Inside a freezer drawer, a long perforated plate is held only at its two ends, 386 mm apart, and needs support at mid-length on each side. Heights are from the drawer's underside, widths from its centre line. Below is the drawer's side: inner face at 66.9 mm, top edge at 16.5 mm, with the fold at its foot ending at 1.2 mm. Above is the plate's downturned flange: outer face at 66.1 mm, from 69 mm up to a fold that begins at 84.4 mm. Fixed rails pass outside, and nothing above the drawer's side may reach beyond 67.3 mm. If someone lifts a full 3 kg drawer by the plate, each support takes up to 15 N. The yearly quantity is 6,000, for service at -86 °C and regular washing.

The two faces to be joined are parallel and 0.8 mm apart, so a flat strip of 0.8 mm sheet fills the gap exactly: it stands inside the drawer's side and outside the plate's flange. No fold is needed, and its outer face stays at 66.9 mm, inside the limit for the rails.

It is laser-cut from stainless 304 and tumbled, which takes the burr off a piece too small to brush easily. The length is 82 mm. Set from 2 to 84 mm, it clears the folds at both ends and overlaps the drawer's side by 14.5 mm and the flange by 15 mm. With a width of 17 mm, both laps exceed the 12 mm or so that a spot weld wants. The lower weld lies 8 mm from the foot and leaves a shallow dent. All corners are rounded to 1.5 mm for the hands that wash the drawer.

CAD program (OpenSCAD, mm):

```openscad
// Post, drawn flat: outer face at z = 0, foot towards -y.
// The origin is at its middle, 43 mm above the drawer's underside.

$fn = 96;

T = 0.8;
CORNER_R = 1.5;  // on corners that a hand meets
SPOT_D = 3;
SPOT_DEPTH = 0.05;
POST_W = 17;
POST_H = 82;  // ends clear of the folds
POST_SPOT = 8;  // from its foot to the weld
eps = 0.01;

module dents(spots) {
    for (p = spots)
        translate([p[0], p[1], T - SPOT_DEPTH])
            cylinder(d = SPOT_D, h = SPOT_DEPTH + eps);
}

module post() {
    difference() {
        linear_extrude(T)
            offset(r = CORNER_R)
                square([POST_W - 2 * CORNER_R, POST_H - 2 * CORNER_R], center = true);
        dents([[0, POST_SPOT - POST_H / 2]]);
    }
}

post();
```
